We need the face half of a greeter robot's helmet-like head, 150 a year. It meets a back half in the plane through the neck axis and both ears, and the joint must not show a step. Heights are from the floor, and the head ends at 1500 mm. An upright frame plate, 32 mm ahead of the neck axis, offers 5.4 mm holes at ±36 mm, 1314 mm high, and ±30 mm, 1473 mm high, with M4 screws from behind. A neck hub 42 mm across enters from below. Round ear pieces with a 29.6 mm neck are caught between the halves at 1392 mm. Lamp boards at ±38 mm, 1400 mm high, shine through a dark visor bonded inside. A collar leaves 105 mm of radius at 1300 mm. A guest may push the face with 33 N.

A sculpted shell with bosses and a lip suits moulding, and at this size a tool still pays at 150 a year. I use ABS with a 2.5 mm wall.

The head is round about the neck axis, 121 mm in radius at its widest, so it turns inside the collar without coming nearer. A flat at each ear, 114 mm from the middle, seats the ear piece. It is drafted by 1 degree.

Four bosses reach back to the frame plate, with M4 inserts in their ends, so no screw shows in the face.

Along the joint a lip, 1.15 mm thick and 2.5 mm long, enters a rebate in the back half and keeps the surfaces level. It is left out at the neck and ears. There, half of a 50 mm hole clears the hub, and half of a 30 mm one catches each ear piece.

The visor's window is 208 × 119 mm. Its edges point to the middle of the head and so open outward.

The model, in CadQuery:

```python
"""Head front."""

import math
import cadquery as cq

WALL = 2.5
HEAD = [(20, 1271), (58, 1283), (86, 1305), (108, 1335), (120, 1368), (121, 1402), (106, 1442), (80, 1472), (44, 1493), (0, 1500)]
VISOR = [(0, 1454), (35, 1452), (65, 1447), (90, 1438), (101, 1427), (104, 1413), (99, 1393), (85, 1370), (63, 1351), (35, 1339), (0, 1335)]
HEAD_NECK_D = 50
HEAD_FRAME_Y = 32
HEAD_BOSSES = [(36, 1314), (30, 1473)]
HEAD_LAP, LAP_PLAY = 2.5, 0.2
EAR_X = 114
EAR_Z = 1392
EAR_HOLE = 30


def sizes_at(rows, z):
    """The sizes of a row at any height, on curves that pass through the rows and never overshoot them."""
    k = min(max(sum(row[0] <= z for row in rows) - 1, 0), len(rows) - 2)

    def rate(i, c):
        return (rows[i + 1][c] - rows[i][c]) / (rows[i + 1][0] - rows[i][0])

    def slope(i, c):
        p, q = rate(max(i - 1, 0), c), rate(min(i, len(rows) - 2), c)
        return 2 * p * q / (p + q) if p * q > 0 else 0

    a, b = rows[k], rows[k + 1]
    h = b[0] - a[0]
    t = (z - a[0]) / h
    return [(1 + 2 * t) * (1 - t) ** 2 * a[c] + t * (1 - t) ** 2 * h * slope(k, c) + t * t * (3 - 2 * t) * b[c] + t * t * (t - 1) * h * slope(k + 1, c)
            for c in range(1, len(a))]


def revolved(points, depth=0.0):
    """A solid about z within a smooth outline of (radius, height) that ends on the axis, depth under it."""
    line = cq.Workplane("XZ").spline(points + [(-r, z) for r, z in points[-2::-1]]).val()
    spots = []
    for k in range(17):
        p, way = line.positionAt(k / 32), line.tangentAt(k / 32)
        spots.append((p.x - way.z * depth, p.z + way.x * depth))
    spots[-1] = (0, spots[-1][1])
    start = line.tangentAt(0)
    return (
        cq.Workplane("XZ")
        .spline(spots, tangents=[(start.x, start.z), (-1, 0)])
        .lineTo(0, spots[0][1])
        .close()
        .revolve(360, (0, 0), (0, 1))
        .rotate((0, 0, 0), (0, 0, 1), 90)
    )


def head_body(depth):
    return revolved(HEAD, depth)


def cones(d0, z0, z1, draft):
    """Round posts at the bosses, toward the front: d0 across at z0, widening toward z1 by the draft."""
    d1 = d0 + 2 * (z1 - z0) * math.tan(math.radians(draft))
    return cq.Workplane(obj=cq.Compound.makeCompound([
        cq.Solid.makeCone(d0 / 2, d1 / 2, z1 - z0, cq.Vector(x, -HEAD_FRAME_Y - z0, z), cq.Vector(0, -1, 0))
        for x, z in bosses
    ]))


def helmet(depth):
    """Half the head as a solid, depth under its outside, with a drafted flat at each ear; it runs past the seam."""
    x, lean = EAR_X - depth, math.tan(math.radians(1))
    corners = [(way * (x - lean * y), -y) for way, y in ((1, -3 - depth), (1, 150), (-1, 150), (-1, -3 - depth))]
    flats = cq.Workplane("XY", origin=(0, 0, 1200)).polyline(corners).close().extrude(400)
    return head_body(depth).intersect(flats)


def front_half(depth):
    """The helmet as far as the seam."""
    front = cq.Workplane("XY").box(400, 200, 400, centered=(True, False, False)).translate((0, -200, 1200))
    return helmet(depth).intersect(front)


def visor_window():
    """A cone from the middle of the head through the visor's outline."""
    middle, ways = cq.Vector(0, 0, EAR_Z), []
    outline = cq.Workplane("XZ").spline(VISOR + [(-x, z) for x, z in VISOR[-2:0:-1]], periodic=True).val()
    for k in range(44):
        p = outline.positionAt(k / 44)
        r = sizes_at([(z, r) for r, z in HEAD], p.z)[0]
        y = math.sqrt(r * r - p.x ** 2)
        ways.append((cq.Vector(p.x, -y, p.z) - middle) * (1 / y))
    wires = [
        cq.Wire.assembleEdges([
            cq.Edge.makeSpline([middle + way * y for way in ways], periodic=True, parameters=list(range(45)))
        ])
        for y in (30, 135)
    ]
    return cq.Workplane(obj=cq.Solid.makeLoft(wires))


def head_rim(depth, long):
    """The prism of the head's seam, depth under its outside, so far into the back half."""
    seam = front_half(depth).faces(">Y").val()
    return cq.Workplane(obj=cq.Solid.extrudeLinear(seam, cq.Vector(0, long, 0)))


bosses = [(way * x, z) for x, z in HEAD_BOSSES for way in (1, -1)]

# The bosses and their holes for inserts
posts = cones(9, 0, 70, 0.7).intersect(head_body(WALL / 2))
inserts = cq.Workplane("XZ", origin=(0, 1 - HEAD_FRAME_Y, 0)).pushPoints(bosses).circle(5 / 2).extrude(8)
insert_ends = cones(5, 7, 70, -0.6).intersect(head_body(WALL - 0.3))

# The neck's hole and the two in which the ear rings are caught
neck = cq.Workplane("XY", origin=(0, 0, HEAD[0][1] - 5)).circle(HEAD_NECK_D / 2).extrude(HEAD[1][1] - HEAD[0][1] + 5)
ears = cq.Workplane("YZ", origin=(-EAR_X - 2, 0, EAR_Z)).circle(EAR_HOLE / 2).extrude(2 * (EAR_X + 2))

# The lip on the front half's rim
lip = head_rim((WALL + LAP_PLAY) / 2, HEAD_LAP).cut(head_rim(WALL, HEAD_LAP)).cut(neck).cut(ears)

result = (
    front_half(0)
    .cut(helmet(WALL))
    .union(posts)
    .cut(inserts)
    .cut(insert_ends)
    .cut(neck)
    .cut(ears)
    .cut(visor_window())
    .union(lip)
)
```
